Please design a short link in the water cooling of a vacuum bell jar. The upright channels on the jar's outside shift sideways to pass a window, and this piece carries the water across.

The jar's wall is 304 stainless, outside radius 254, axis upright. The link runs level round the wall and joins two upright channels whose centrelines are 9.75° apart. Seen from outside, the left one goes down from the link and the right one goes up. Both are 30 wide and 7 high outside, 27 by 5.5 inside, and end in 45° cuts. The wall closes the open side of every channel.

The window's flange is 150 across, and its centre lies 96 above or below the link's centreline; leave a gap to it.

It carries 2 l/min of water at 3 bar, in room air. Two go on each jar, 50 a year.

This link lies across the jar's curve, so it can't be a straight piece. With its mitres it reaches 36.6 either side of its middle, where a straight channel would stand 36.6² / (2 × 254) = 2.6 mm off the wall, too wide a gap to weld. So 304 channel is rolled to the wall's radius of 254, then mitred and TIG welded.

One neighbour goes down and the other up, so the two 45° cuts are parallel and the piece is a slanted parallelogram. Its centreline is 254 × 0.170 = 43 long at the wall. The hand matters: this piece only steps up toward the right.

The section is that of its neighbours, 30 by 7 with a 1.5 wall. It leaves 27 × 5.5 = 148 mm² for the water, which at 2 l/min moves at 0.22 m/s. Half the width is 15, so the link stays at least 81 from the window's centre and clears the flange's 75 radius by at least 6.

CAD program (FreeCAD, mm):

```python
"""Rising step channel.

The origin lies on the jar's wall at the link's middle. Seen from outside, x points right, y up and z out from the wall.
"""

import FreeCAD as App
import Part
from FreeCAD import Vector

JAR_R = 254
CHANNEL_W, CHANNEL_H, CHANNEL_T, CHANNEL_PITCH = 30, 7, 1.5, 22.5
JOG_ANGLE = 21
Y = Vector(0, 1, 0)


def outline(points):
    """A face through the corners."""
    return Part.Face(Part.makePolygon(points + points[:1]))


def channel_section(base, top):
    half, inner = CHANNEL_W / 2, CHANNEL_W / 2 - CHANNEL_T
    return [(-half, base), (-inner, base), (-inner, top - CHANNEL_T), (inner, top - CHANNEL_T), (inner, base), (half, base), (half, top), (-half, top)]


JOG_SPAN = JOG_ANGLE - CHANNEL_PITCH / 2
span = JOG_SPAN
left = -1
right = 1

w, centre = CHANNEL_W, Vector(0, 0, -JAR_R)
section = outline([Vector(0, y, z) for y, z in channel_section(0, CHANNEL_H)])
section.rotate(centre, Y, -span / 2 - 4)
part = section.revolve(centre, Y, span + 8)
for end, way in ((-1, left), (1, right)):
    corners = [(end * way * w, -w), (2 * end * w, -w), (2 * end * w, w), (-end * way * w, w)]
    mitre = outline([Vector(x, y, -w) for x, y in corners]).extrude(Vector(0, 0, 2 * w))
    mitre.rotate(centre, Y, end * span / 2)
    part = part.cut(mitre)

result = part.removeSplitter()
Part.show(result)
```
